- Purpose: to keep a robot's cables off a hollow motor shaft that spins round them at up to 4,200 rpm.
- Surroundings: the shaft and the reducer in front of it both have an 18.8 mm bore. The part itself stands still.
- Rear end: bonded into a holder with an 18.04 mm seat, whose floor is 90 mm behind the reducer's output face.
- Front end: carried in a plastic bush with an 18.2 mm socket, running from the output face to 3.5 mm in front of it. The bush turns slowly round it.
- Contents: six leads of 3.6 mm, five of 3 mm and one of 2.2 mm. They twist by up to 160° each way and should fill no more than half the room.
- Quantity: 50 a year.

The leads add up to 100 mm², so the bore needs at least 200 mm², or 16 mm. Outside, 18.8 mm is the limit and the part must not touch it. Only a thin wall fits between, and I take 304 stainless tube, 18 mm outside with a 0.7 mm wall.

That gives a 16.6 mm bore, 46% full, and 0.4 mm of air to the spinning shaft. Steel keeps so thin a wall stiff over this length.

The tube is simply sawn to 93 mm and deburred. It starts on the holder's floor and ends 3 mm inside the bush, 0.5 mm short of the bottom, so it can't be jammed endways. The ends need no flare, because holder and bush cover them.

The part in FreeCAD (millimetres):

```python
"""J1 cable sleeve."""

import FreeCAD as App
import Part
from FreeCAD import Vector


class SIZE_17:
    back = 25
    way = 18


SLEEVE_IN = 3
STATOR_DEEP = 7


class J1:
    gear = SIZE_17
    stack = 22
    bearing = (25, 37, 7)
    sleeve = 0.7
    brake = 14
    encoder = 10


def rod(d, a, b):
    return Part.makeCylinder(d / 2, b - a, Vector(0, 0, a))


def stations(j):
    """Depths in a coaxial drive: reducer's back, stator's back, bearing's back, can's back, brake's back, encoder's back."""
    out = [-j.gear.back]
    for length in (STATOR_DEEP + j.stack, j.bearing[2], 2, j.brake, j.encoder):
        out.append(out[-1] - length)
    return out


def sleeve_span(j):
    return stations(j)[-1] - SLEEVE_IN, SLEEVE_IN


j = J1

p = rod(j.gear.way, *sleeve_span(j))
p = p.cut(rod(j.gear.way - 2 * j.sleeve, *sleeve_span(j)))

result = p
Part.show(result)
```
